This part holds one end of a carrying handle on a robot and props up one corner of the cargo deck above it. Its foot stands on a 3 mm plate, and heights are from that plate's top. Below the plate, on the foot's centre, is a fixed M3 thread that can take 8 mm of screw. The handle is a tube of 18 mm diameter, lying level with its centre at 36 mm, and the matching support stands 124 mm away along it. The deck's underside is at 47 mm, with two holes for countersunk M3 screws 7 mm either side of the centre, across the handle; the screws reach 7 mm below the deck. One handle must bear 200 N upward, so 100 N comes here, and the deck carries 15 N. Eight a year.

One block can do both jobs if its holes stay clear of each other. I mill it from 6061-T6, 22 mm across the handle, 17 mm along it and 47 mm high.

The handle is bonded into an 18.1 mm socket, only 4 mm deep. With a support at each end the tube can't slip out, and the socket's edge takes the 100 N directly.

A single screw holds the foot. Running it from the top face would need 47 + 3 + 8 = 58 mm of M3, so a 6 mm counterbore goes down to a seat 19 mm above the plate, and a 30 mm screw is long enough. Between that counterbore and the bottom of the handle's socket, 1.5 mm of metal remains, which is why the socket is no deeper.

Two M3 threads in the top, 8 mm deep, hold the deck. They stand either side of the counterbore, which the deck then covers.

The model, in CadQuery:

```python
"""Upright. x across the handle, y up from the top of the plate under the foot, z toward the other end of the handle."""

import cadquery as cq

PITCH = {2: 0.4, 2.5: 0.45, 3: 0.5, 4: 0.7, 5: 0.8, 12: 1.75}
CLEAR = {2: 2.4, 2.5: 2.9, 3: 3.4, 4: 4.5}
COUNTERBORE = {3: 6, 4: 7.5}
LEAD_IN = 0.3
BOND = 0.1  # bond line
PLATE = 3
TOP_Z = 217
DECK_Z = 267
UPRIGHT, UPRIGHT_SEAT, DECK_SCREW = (17, 22), 19, 7
HANDLE_D = 18
HANDLE_Z = 256
HANDLE_SEAT = 4


def tapped(part, size, points, depth):
    """Blind threads down from the workplane at the given points, with their core holes beyond."""
    return (
        part.pushPoints(points).hole(size, depth)
        .pushPoints(points).hole(size - PITCH[size], depth + 2 * PITCH[size])
    )


(deep, wide), high = UPRIGHT, DECK_Z - TOP_Z - PLATE
p = (
    cq.Workplane("XY")
    .box(wide, high, deep, centered=(True, False, True))
    .copyWorkplane(cq.Workplane("XY", origin=(0, HANDLE_Z - TOP_Z - PLATE, deep / 2)))
    .circle((HANDLE_D + BOND) / 2)
    .cutBlind(-HANDLE_SEAT)
    .faces(">Z").edges("%CIRCLE").chamfer(LEAD_IN)
    .copyWorkplane(cq.Workplane("ZX", origin=(0, high, 0)))
    .pushPoints([(0, 0)])
    .cboreHole(CLEAR[3], COUNTERBORE[3], high - UPRIGHT_SEAT)
)
p = tapped(p, 3, [(0, -DECK_SCREW), (0, DECK_SCREW)], 8)

result = p
```
